- Bearing for the base and middle joints of a robot thumb, one in each of two side plates per joint.
- Four per hand: 4,000 a year.
- Plate: stainless steel, 1.2 mm thick, with a reamed 4.5 mm hole. Its inner face is 6.6 mm from the thumb's middle plane.
- Axle: hardened steel, 2.97 mm across.
- The part between the plates has its faces 5.4 mm from the middle plane. It must be kept central without binding.
- A moving coupler, 1 mm thick, shares the gap; it stays at least 4.4 mm from the joint axis.
- Outside the plate a plastic cover leaves no room for anything proud.
- Load: about 80 N across each bush, turning slowly through up to 46°. Greased, indoors.

A 1.2 mm plate is a narrow bearing, and the joint also needs something to fill the gap beside it. One turned bronze part does both. Its seat is 4.53 mm across and 1.2 mm long, pressed 0.03 mm tight into the plate and flush outside.

Its collar stands 1.1 mm into the 1.2 mm gap. That leaves 0.1 mm on each side, so the joint is held central and still turns freely. At 6 mm across, the collar has a shoulder against the plate to stop the press, and its 3 mm radius stays 1.4 mm clear of the coupler.

The 3 mm bore runs through both, 2.3 mm in all. The load is then 80 / (2.97 × 2.3) = 12 MPa, which greased phosphor bronze carries on a slow joint. A 0.2 mm chamfer leads the seat into its hole. Pressing closes the bore by about 0.02 mm, most of the axle's 0.03 mm play, so the bore is reamed to 3 mm again once the bush is in its plate.

The model, in FreeCAD:

```python
"""Flanged bush. Z = 0 is the plate's inner face, 6.6 mm from the thumb's middle plane; Z points outward, through the plate."""

import FreeCAD as App
import Part
from FreeCAD import Vector

GRIP = 0.03
AXLE_D = 3
BUSH_D = 4.5
PLATE_T = 1.2
COLLAR_D = 6
COLLAR_H = 1.1


def xy(p):
    return p.real, p.imag


def bores(shape, d, *points):
    """Holes right through, along Z."""
    for p in points:
        shape = shape.cut(Part.makeCylinder(d / 2, 300, Vector(*xy(p), -150)))
    return shape


collar = COLLAR_H
seat = PLATE_T

part = Part.makeCylinder(COLLAR_D / 2, collar, Vector(0, 0, -collar))
part = part.fuse(Part.makeCylinder((BUSH_D + GRIP) / 2, seat)).removeSplitter()
top = [e for e in part.Edges if e.BoundBox.ZMin > seat - 0.01]
part = part.makeChamfer(0.2, top)
part = bores(part, AXLE_D, 0)

result = part
Part.show(result)
```
